Dirty water and air enter the recovery tank of a floor scrubber through this pipe, under 0.15 bar of suction. It passes a 38 hole in the tank's HDPE wall, 8 thick; outside, a vacuum hose of 38 bore is pushed on and pulled off by hand, and inside, a debris basket with a 38 bore grips the last 14 with a clamp that must be reached by hand. The joint with the wall has to be tight and stand the tugging at the hose, and 400 pipes are needed a year.

The joint decides the material. A pipe of HDPE can be welded to the HDPE wall, which is tight and needs no flange, seal or screws. Stock HDPE pipe comes in 32, 40 and 50 but not in 38, so the part is made from 40 HDPE rod: sawn off, drilled and bored to 32, and turned to 38 to fit hole, hose and basket. For 400 a year a lathe will do.

The 3 mm wall gives the weld some depth and keeps the pipe round under the clamp. It leaves a bore of 32, or 804 mm² for the air.

The length is 100. Of this, 40 stands outside, about one diameter of grip for the hose. The wall takes 8. The other 52 is inside: 14 for the basket's neck and 38 between neck and wall, where fingers can get behind the clamp.

CAD program (CadQuery, mm):

```python
"""Inlet pipe."""

import cadquery as cq

SUCTION_D = 38
WALL = 3
LENGTH = 100

result = cq.Workplane("XY").circle(SUCTION_D / 2).circle(SUCTION_D / 2 - WALL).extrude(LENGTH)
```
